The camera head of a robot is tilted by a worm under a worm wheel, and this part holds motor and worm in line. Datum is the point on the wheel's axis above the worm's middle. The worm's axis runs fore and aft 26.3 mm below it, and the mounting ledge is 56 mm below it. The wheel is up to 42 mm across its teeth. Behind the wheel sits a NEMA 17 stepper: 22 mm pilot, four M3 screws on a 31 mm square. At the front end the worm runs in a flanged ball bearing, 19 mm across, which takes its thrust both ways: 266 N when the head's 5 N m clutch slips. The ledge has M4 threads 14.5 mm to the left of the datum and 3 mm dowels 7.5 mm to the left, at 11.5 and 13 mm fore and aft. 100 a year.

Centre distance and alignment decide how the worm meshes, so both seats belong in one solid piece. It is milled from aluminium plate, and the motor's pilot and the bearing's seat are reamed in one jig.

The shape is a U, 39 mm wide, on a 6 mm base. Its walls are 44 mm apart, which lets the wheel dip between them. As they end below its axis, about 2 mm is left to the motor's wall and 6 mm to the other.

The front wall holds the bearing and takes the thrust, so it is 6 mm thick: 266 N × 23.7 mm bends its foot with about 27 MPa. Two M3 threads beside the seat take a plate that clamps the bearing's flange. The motor's wall needs only 4 mm.

The lower motor screws lie behind the front wall, so two 6 mm holes there let a driver through; the upper ones pass over its top. Two dowel holes of 3.02 mm set the part square to the wheel, and two screws hold it down.

The part in build123d (millimetres):

```python
"""Worm carrier. Holds the stepper on one wall and the worm's bearing in the other; two dowels set it square to the wheel. The origin is the brief's datum; x runs aft, y up and z to the left."""

import math
from build123d import *

LEAD_IN = 0.5
NEMA, NEMA_HOLES = 42, [(u, v) for u in (15.5, -15.5) for v in (15.5, -15.5)]  # NEMA 17
LEDGE_Z = -56
MODULE = 1.25
WORM_D = 15
WHEEL_TEETH = 30
WORM_X = 8
LEAD_ANGLE = math.degrees(math.asin(MODULE / WORM_D))
WHEEL_D = MODULE * WHEEL_TEETH / math.cos(math.radians(LEAD_ANGLE))
WORM_Z = -(WHEEL_D + WORM_D) / 2
WORM_WALLS = (-28, -22, 22, 26)
CARRIER_SCREWS, CARRIER_DOWELS = [(22.5, 11.5), (22.5, -11.5)], [(15.5, 13), (15.5, -13)]
RETAINER_X = 14.5
WORM_SEAT = 18.99
NEMA_PILOT = 22
PIN_D = 3
X, Y, Z = Vector(1, 0, 0), Vector(0, 1, 0), Vector(0, 0, 1)
SIDES = (1, -1)


def moved_in(corners, inset, closed=True):
    """The corners of a path moved to its left by inset, with the radii that go with them."""
    at, out = [Vector(c[:2]) for c in corners], []
    for k, c in enumerate(corners):
        before = (at[k] - at[k - 1] if closed or k else at[1] - at[0]).normalized()
        after = (at[(k + 1) % len(at)] - at[k]).normalized() if closed or k < len(at) - 1 else before
        point = at[k] + Z.cross(before + after) * (inset / (1 + before.dot(after)))
        radius = [r - math.copysign(1, before.cross(after).Z) * inset for r in c[2:]]
        out.append((point.X, point.Y, *(r for r in radius if r > 0.2)))
    return out


def outline(corners, inset=0):
    """A face from corners (u, v) or (u, v, radius), moved in by inset."""
    turn = sum(a[0] * b[1] - b[0] * a[1] for a, b in zip(corners, [*corners[1:], corners[0]]))
    corners = moved_in(corners[::1 if turn > 0 else -1], inset)
    with BuildSketch() as s:
        Polygon(*[c[:2] for c in corners], align=None)
        for u, v, r in (c for c in corners if len(c) > 2):
            fillet(s.vertices().sort_by_distance((u, v, 0))[0], r)
    return s.sketch


def bore(at, way, d, length, mode=Mode.SUBTRACT):
    """A round hole or boss in the piece being built, from at along way."""
    add(Solid.make_cylinder(d / 2, length, Plane(at, z_dir=way)), mode=mode)


def lead_in(at, way, d):
    add(Solid.make_cone(d / 2 + LEAD_IN, d / 2, LEAD_IN, Plane(at, z_dir=way)), mode=Mode.SUBTRACT)


a, b, c, d = WORM_WALLS
with BuildPart() as p:
    with BuildSketch():
        add(outline([(a, LEDGE_Z, 2), (d, LEDGE_Z, 2), (d, WORM_Z + NEMA / 2, 1), (c, WORM_Z + NEMA / 2, 1), (c, LEDGE_Z + 6, 5.2), (b, LEDGE_Z + 6, 5.2),
                     (b, WORM_Z + 12, 1), (a, WORM_Z + 12, 1)]))
    extrude(amount=NEMA / 2 - 1.5, both=True)
    bore((c, WORM_Z, 0), X, NEMA_PILOT, 10)
    bore((b, WORM_Z, 0), -X, WORM_SEAT, 10)
    lead_in((d, WORM_Z, 0), -X, NEMA_PILOT)
    lead_in((a, WORM_Z, 0), X, WORM_SEAT)
    for u, v in NEMA_HOLES:
        bore((c, WORM_Z + u, v), X, 3.4, 10)
        if u < 0:
            bore((b, WORM_Z + u, v), -X, 6, 10)  # for the driver
    for s in SIDES:
        bore((b, WORM_Z, s * RETAINER_X), -X, 3, 10)
    for points, hole in ((CARRIER_SCREWS, 4.5), (CARRIER_DOWELS, PIN_D + 0.02)):
        for u, v in points:
            bore((v, LEDGE_Z, u - WORM_X), Y, hole, 6)

result = p.part
```
